Design the lower shell of a survey drone's body; 5,000 a year. Datum: body centre on the seam with the upper shell; x right, y forward, mm.

- Upper shell's rim: corners (±34,-119), (±60,-95), (±60,88), (±34,124).
- Metal frame: M3 threads facing down, z -11.5, at (±29,-110), (±49,-60), (±49,-38), (±49,45), (±20,113).
- Four arm barrels, 31 across, axes in the seam. They end 14 inboard of (±93,137) and (±79,-132), heading 31.5° forward and 36° aft of sideways.
- Leg flanges in the flanks: y -3, 51 wide, down to z -15.5.
- Payload bracket against the underside, z -25: M3 screws at (±42,89), (±32,108), loaded with 56 N down at (0,106).
- Sensor board at z -15, screws at (±20,-97), (±42,-69).
- Windows: 21 across at (±24.5,-78), 14 at (0,-78), 9 at (±39,-93), 6 at (±5,-102).
- Service socket 12 x 13.4 at (0,-48), with a 2 mm hole for its cover's stud at (0,-57.4); cable grommet 13 at (0,88).

Rain must stay out; what gets in must drain.

The shell closes the body and carries the payload bracket, so it needs stiffness at low weight. I mould it in PA6-GF30 with 1.8 mm walls. It opens upward, and its flanks lean, so it leaves the mould.

Ten bosses rise to the frame. Each is a well from below with a 2 mm floor, so short M3 screws clamp the shell close to the frame's threads. The bracket's 56 N acts 2 mm behind its front screws, which take about 25 N each. Its four posts have 4 mm bores for heat-set inserts, because these joints pull on the plastic. Three cross ribs, 1.2 mm thick and 5 mm high, stiffen the floor.

Trough-shaped stubs reach out to the arm barrels, and notches clear the leg flanges. A 0.9 mm rebate round the rim takes sealant. Each stub has two 3.7 mm drains. Inside corners at the floor have a 0.9 mm radius. The underside also has shallow grooves, and the two long outer ones are backed by raised strips inside. Two vents take mesh.

The edges of the stubs' drains stand 2.1 mm above the body's floor, and the cross ribs alone would dam the two middle bays about 2.7 mm deep. So each of the four bays that the ribs divide has a 6 mm hole through the floor, clear of the grooves; over a 4 mm hole, surface tension could hold that much water back. The bay from y 28 to 66 has three, one between the raised strips and one outside each, because the strips cross it from rib to rib and would hold back 0.7 mm of water; in the other bays water gets round their ends. The foremost hole, at y 71, stands behind the payload, so it doesn't drip on its port.

The model, in CadQuery:

```python
"""Belly. The seam, z = 0 in the brief, lies at z = 280 here."""

from math import copysign, radians, sin, tan
import cadquery as cq


def both(half):
    """Points of the right half, followed by their mirror images."""
    return [*half, *[(-p[0], *p[1:]) for p in reversed(half) if p[0]]]


WALL, DRAFT = 1.8, 1.5  # mouldings
INSIDE_R, RIB_R = WALL / 2, 0.5  # inside corners of mouldings, and the roots of their ribs
CLEAR = {2: 2.4, 2.5: 2.9, 3: 3.4, 4: 4.5}  # ISO 273 clearance holes
PILOT = {2.2: 1.7, 2.9: 2.3}  # for thread-forming screws
BEAD = 0.9  # rebates and grooves of the sealant in the seams
BELLY_Z = 255
ARM_Z = 280
CHINE_Z = 267
HULL_PLAN = both([(34, -119, 4), (60, -95, 6), (60, 88, 10), (34, 124, 6)])  # right half: x, y, corner radius
BELLY_PLAN = both([(31, -117, 4), (54, -96, 6), (54, 87, 10), (31, 120, 6)])
STUB_ROWS = [(-70, 21.5, 24, 21), (-42, 21, 24, 21), (-24, 20.5, 22, 20), (-22, 19, 19.4, 17.7), (-12, 18, 17, 16)]  # from the hinge: station, half width, depth, height
STUB_CORNER, DRAINS = 11, [(-31, -6.5), (-31, 6.5)]
STUB_BLEND = 0.6  # how far the blend in the step of a stub runs onto each face
HULL_SCREWS = [(29, -110), (49, -60), (49, -38), (49, 45), (20, 113)]
WELL_D, WELL_BORE, WELL_FLOOR = 9.4, 6.2, 2
HULL_RIBS = (-35, 28, 66)
FLOOR_DRAINS, FLOOR_DRAIN_D = [(0, -110), (0, 12), (0, 50), (34, 50), (0, 71)], 6  # right half; the ribs part the floor into four bays
RANGE_X, RANGE_Y, RANGE_D = 24.5, -78, 21
LAMP_D = 14
DOWN_CAMERA = (39, -93)
BEACON_AT, BEACON_D = (5, -102), 6
VENT_AT, VENT_SIZE = (26, -48), (24, 10)
PORT_SIZE, COVER_STUD, COVER_STUD_D = (12, 13.4), (0, 9.4), 2
PANEL_X, PANEL_Y, PANEL_RETURN = 20, (-27, 100), 10
FLUTE_X, FLUTE_Y = 14, (-5, 45)
GROMMET_AT = (0, 88)
GROMMET_HOLE = 13
FRAME_Z = 268.5
BELLY_BOARD_Z, BELLY_BOARD_SCREWS = 265, [(20, -97), (42, -69)]
HINGE_AT = {"front": (93, 137), "rear": (79, -132)}
HEADING = {"front": 31.5, "rear": -36}
ARMS = [("front", 1), ("front", -1), ("rear", -1), ("rear", 1)]  # motors 1 to 4
COLLAR_R = 15.5
COLLAR_START = -14
LEG_TOP = (70, -3, 277)
LEG_PAD_X = 57
LENS_D = 9
BRACKET_POSTS = [(42, 89), (32, 108)]


def slope(angle):
    return tan(radians(angle))


def oblong(x0, x1, y0, y1, r=0):
    return [(x0, y0, r), (x1, y0, r), (x1, y1, r), (x0, y1, r)]


def centred(w, h, r=0, at=(0, 0)):
    return oblong(at[0] - w / 2, at[0] + w / 2, at[1] - h / 2, at[1] + h / 2, r)


def outline(points, z=0, inset=0):
    """A wire at height z through corners (u, v) or (u, v, radius), set in by inset."""
    flat = [cq.Vector(p[0], p[1], 0) for p in points]
    sense = sum(a.cross(b).z for a, b in zip(flat, flat[1:] + flat[:1]))
    corners = []
    for k, here in enumerate(flat):
        back, on = (flat[k - 1] - here).normalized(), (flat[(k + 1) % len(flat)] - here).normalized()
        half, middle = back.getAngle(on) / 2, (back + on).normalized()
        convex = 1 if on.cross(back).z * sense > 0 else -1
        tip = here + middle * (convex * inset / sin(half))
        if len(points[k]) > 2 and points[k][2]:
            r = max(points[k][2] - convex * inset, 0.3)
            corners.append([tip + back * (r / tan(half)), tip + middle * (r / sin(half) - r), tip + on * (r / tan(half))])
        else:
            corners.append([tip])
    edges = []
    for corner, following in zip(corners, corners[1:] + corners[:1]):
        if len(corner) > 1:
            edges.append(cq.Edge.makeThreePointArc(*corner))
        edges.append(cq.Edge.makeLine(corner[-1], following[0]))
    return cq.Wire.assembleEdges(edges).moved(cq.Location((0, 0, z)))


def pad(points, z0, z1, draft=0, inset=0):
    """An extrusion from z0 to z1 that narrows by its draft."""
    if draft:
        top = outline(points, z1, inset + abs(z1 - z0) * slope(draft))
        return cq.Solid.makeLoft([outline(points, z0, inset), top], True)
    return cq.Solid.extrudeLinear(outline(points, z0, inset), [], cq.Vector(0, 0, z1 - z0))


def turned(profile):
    """A profile of (radius, height) revolved about Z."""
    wire = outline(profile).moved(cq.Location(cq.Plane.named("XZ")))
    return cq.Solid.revolve(wire, [], 360, cq.Vector(0, 0, 0), cq.Vector(0, 0, 1))


def pins(places, d, z0, z1, draft=0, frame=cq.Location()):
    """A pattern of bosses or holes, d across at z0."""
    pin = turned([(0, z0), (d / 2, z0), (d / 2 - abs(z1 - z0) * slope(draft), z1), (0, z1)])
    return [pin.moved(frame * cq.Location((x, y, 0))) for x, y in places]


def posts(places, d, tip, root, draft=1, r=INSIDE_R):
    """A pattern of bosses, d across at the tip, that blend into the wall at their root."""
    foot, sunk = d / 2 + abs(root - tip) * slope(draft), root + copysign(0.5, root - tip)
    post = turned([(0, tip), (d / 2, tip), (foot, root, r), (foot + r + 0.05, root), (foot, sunk), (0, sunk)])
    return [post.moved(cq.Location((x, y, 0))) for x, y in places]


def cross_rib(y, length, thick, root, crest):
    """A rib along X that blends into the wall at its root."""
    sunk, toe = root + copysign(0.5, root - crest), thick / 2 + RIB_R + 0.05
    section = both([(toe, sunk), (toe, root), (thick / 2, root, RIB_R), (thick / 2 - abs(crest - root) * slope(1), crest)])
    rib = pad(section, -length, length).moved(cq.Location((0, y, 0)) * SIDE)
    return rib.intersect(pad(centred(length, 4 * toe, at=(0, y)), sunk, crest, 1))


def group(solids):
    """Several solids on one workplane."""
    return cq.Workplane("XY").add(list(solids))


SIDE = cq.Location(cq.Plane.named("YZ"))  # u = y, v = z, normal +x


def arm_heading(end, side):
    return HEADING[end] if side > 0 else 180 - HEADING[end]


def arm_place(end, side):
    return cq.Location((side * HINGE_AT[end][0], HINGE_AT[end][1], ARM_Z), (0, 0, 1), arm_heading(end, side))


ARM = [arm_place(*arm) for arm in ARMS]
HIP = [cq.Location((0, LEG_TOP[1], 0), (0, 0, 1), turn) * cq.Location((LEG_TOP[0], 0, LEG_TOP[2])) for turn in (0, 180)]


def stubs(wall=0):
    """The halves of the four arm stubs below the seam; with a wall, the rooms in them."""
    rows = []
    for x, half, depth, _ in STUB_ROWS:
        x -= wall * (1 if x == STUB_ROWS[-1][0] else 0.6 * (x > STUB_ROWS[1][0]))
        rows.append(cq.Vector(x, half - wall, depth - wall))
    k = 2 if wall else 3  # the hollow corner of the step, which is blended
    start, end = [rows[k] + (row - rows[k]).normalized() * STUB_BLEND for row in (rows[k - 1], rows[k + 1])]
    runs = [([*rows[:k], start], True), ([start, (start + rows[k] * 2 + end) * 0.25, end], False), ([end, *rows[k + 1:]], True)]
    lofts = []
    for run, ruled in runs:
        sections = [outline(both([(w, 0), (w - h * slope(DRAFT), -h, STUB_CORNER - wall)]), x)
                    for x, w, h in (row.toTuple() for row in run)]
        lofts.append(cq.Solid.makeLoft(sections, ruled))
    stub = lofts[0].fuse(*lofts[1:]).clean()
    return [stub.moved(place * SIDE) for place in ARM]


def belly_body(wall=0):
    lean = (ARM_Z - CHINE_Z) * slope(DRAFT)
    levels = [(BELLY_PLAN, BELLY_Z + wall, 0.8 * wall), (HULL_PLAN, CHINE_Z, wall + lean), (HULL_PLAN, ARM_Z, wall)]
    return cq.Solid.makeLoft([outline(*level) for level in levels], True)


def root_holes():
    return [hole for place in ARM for hole in pins([(0, 0)], 2 * COLLAR_R + 0.2, COLLAR_START - 0.3, 0, frame=place * SIDE)]


LEG_FLANGE = [(-25, -9, 3), (0, -12.5, 30), (25, -9, 3), (25.4, 1), (25, 11, 3), (0, 15.5, 30), (-25, 11, 3), (-25.4, 1)]


def leg_notches(play=0.3):
    return [pad(LEG_FLANGE, LEG_PAD_X - LEG_TOP[0] - 1, 0, inset=-play).moved(hip * SIDE) for hip in HIP]


def hull_rebate():
    return [room.intersect(pad(centred(400, 400), ARM_Z - BEAD, ARM_Z)) for room in (belly_body(BEAD), *stubs(BEAD))]


def belly_openings():
    low, high = BELLY_Z - 1, BELLY_Z + WALL + 1
    return [*pins(both([(RANGE_X, RANGE_Y)]), RANGE_D + 0.2, low, high), *pins([(0, RANGE_Y)], LAMP_D + 0.2, low, high),
            *pins(both([DOWN_CAMERA]), LENS_D + 0.2, low, high), *pins(both([BEACON_AT]), BEACON_D + 0.2, low, high),
            *pins([GROMMET_AT], GROMMET_HOLE, low, high), pad(centred(*PORT_SIZE, 2, (0, VENT_AT[1])), low, high),
            *pins([(0, VENT_AT[1] - COVER_STUD[1])], COVER_STUD_D, low, high), *[pad(centred(*VENT_SIZE, 2.5, at), low, high) for at in both([VENT_AT])]]


floor = BELLY_Z + WALL
room = cq.Workplane(obj=belly_body(WALL)).faces("<Z").edges().fillet(INSIDE_R)

result = (
    cq.Workplane(obj=belly_body())
    .union(group(stubs()))
    .cut(group([room.val(), *stubs(WALL)]))
    .cut(group(hull_rebate()))
    .union(group(cross_rib(y, 108, 1.2, floor, floor + 5) for y in HULL_RIBS))
    .union(group(pad(oblong(x - 2.4, x + 2.4, PANEL_Y[0] - 1, PANEL_Y[1] + 1), floor - 0.5, floor + 0.7, 20) for x in (-PANEL_X, PANEL_X)))
    .union(group(pad(oblong(s * (PANEL_RETURN - 1), s * PANEL_X, PANEL_Y[0] - 1, PANEL_Y[0] + 3.6), floor - 0.5, floor + 0.7, 20) for s in (-1, 1)))
    .union(group(post.intersect(belly_body(WALL / 2)) for post in posts(both(HULL_SCREWS), WELL_D, FRAME_Z, floor)))
    .union(group(posts(both(BELLY_BOARD_SCREWS), 4.6, BELLY_BOARD_Z, floor, r=RIB_R)))
    .union(group(posts(both(BRACKET_POSTS), 7.6, BELLY_Z + 8, floor)))
    .cut(group([*root_holes(), *leg_notches(), *belly_openings()]))
    .cut(group(drain for place in ARM for drain in pins(DRAINS, 4, -30, -15, 1, place)))
    .cut(group(pins(both(FLOOR_DRAINS), FLOOR_DRAIN_D, BELLY_Z - 1, floor + 1)))
    .cut(group(pad(oblong(s * PANEL_RETURN, s * PANEL_X, PANEL_Y[0], PANEL_Y[0] + 2.6), BELLY_Z - 0.1, BELLY_Z + 0.7, 10) for s in (-1, 1)))
    .cut(group(pad(oblong(x - 1.3, x + 1.3, *span), BELLY_Z - 0.1, BELLY_Z + 0.7, 10)
               for at, span in ((PANEL_X, PANEL_Y), (FLUTE_X, FLUTE_Y)) for x in (-at, at)))
    .cut(group(pins(both(HULL_SCREWS), WELL_BORE, FRAME_Z - WELL_FLOOR, BELLY_Z - 1, -1)))
    .cut(group(pins(both(HULL_SCREWS), CLEAR[3], BELLY_Z, FRAME_Z)))
    .cut(group(pins(both(BELLY_BOARD_SCREWS), PILOT[2.2], BELLY_BOARD_Z, floor + 1)))
    .cut(group(pins(both(BRACKET_POSTS), 4, BELLY_Z, BELLY_Z + 8)))  # for M3 heat-set inserts
)
```
